A rover's wire magazine slides into the tail of its keel on two tracks. This frame carries the tracks' front ends and braces the keel there. Two are needed a year.

Measure from the keel's centre plane and inner floor. Inside, the keel is 214 mm wide and 214 mm high to its lips, with 27 mm radii at the floor. The tracks are aluminium channels, 67 mm high, centred 108 mm up. They occupy 79.5 to 91.5 mm either side of centre and butt against the frame's rear face, where they are welded.

The magazine weighs about 12 kg, and launch is 20 g, so reckon with 600 N at each track end. Wire leaves the spool through the frame at up to 202 mm height, sweeping from 52 mm right to 31 mm left. A 4 mm cable in a grommet for a 10 mm hole passes 94 mm left of centre, 192 mm up.

The wire's sweep decides the opening and the tracks decide what stays around it. I cut one window 144 mm wide, from 15 to 205 mm above the floor. The wire then has about 3 mm over it with a full spool, and more as the spool empties.

That leaves side strips 35 mm wide. Each track end lies wholly on its strip, with 7.5 mm inside and 15 mm outside for the weld. The strips pass the 600 N straight into the keel's walls, to which the frame is welded.

The plate is 6 mm 6061, laser-cut: it welds to keel and tracks alike and needs no bend. The grommet's hole sits in the upper left corner, with 7.8 mm of metal between it and the outer edge.

The model, in OpenSCAD:

```openscad
// Magazine frame.
//
// x points to the rover's right, y up and z to the rear; y counts from the ground, and the keel's inner floor lies at y = 213.

$fn = 96;

KEEL_X = 110;
KEEL_T = 3;
BELLY_Z = 210;
DECK_Z = 430;
KEEL_R = 30;
PLATE_T = 6;
SMALL_PORT_D = 10;
STOP_PORT = [94, 405];
FRAME_INSET = KEEL_T + 0.2;
eps = 0.01;

// A symmetric outline from its lower and upper corners (x, y, corner radius) at x >= 0.
module outline(low, high) {
    hull()
        for (corner = [low, high], side = [-1, 1])
            translate([side * (corner[0] - corner[2]), corner[1]])
                circle(r = corner[2]);
}

module rounded_frame(low, high) {
    // The corner circles sit inside the lower and upper edges.
    outline([low[0], low[1] + low[2], low[2]], [high[0], high[1] - high[2], high[2]]);
}

difference() {
    linear_extrude(PLATE_T)
        difference() {
            rounded_frame(
                [KEEL_X - FRAME_INSET, BELLY_Z + FRAME_INSET, KEEL_R - FRAME_INSET],
                [KEEL_X - FRAME_INSET, DECK_Z - FRAME_INSET, 2 * KEEL_T - FRAME_INSET]
            );
            rounded_frame([72, 228, 14], [72, 418, 10]);
        }

    translate([-STOP_PORT[0], STOP_PORT[1], -eps])
        cylinder(d = SMALL_PORT_D, h = PLATE_T + 2 * eps);
}
```
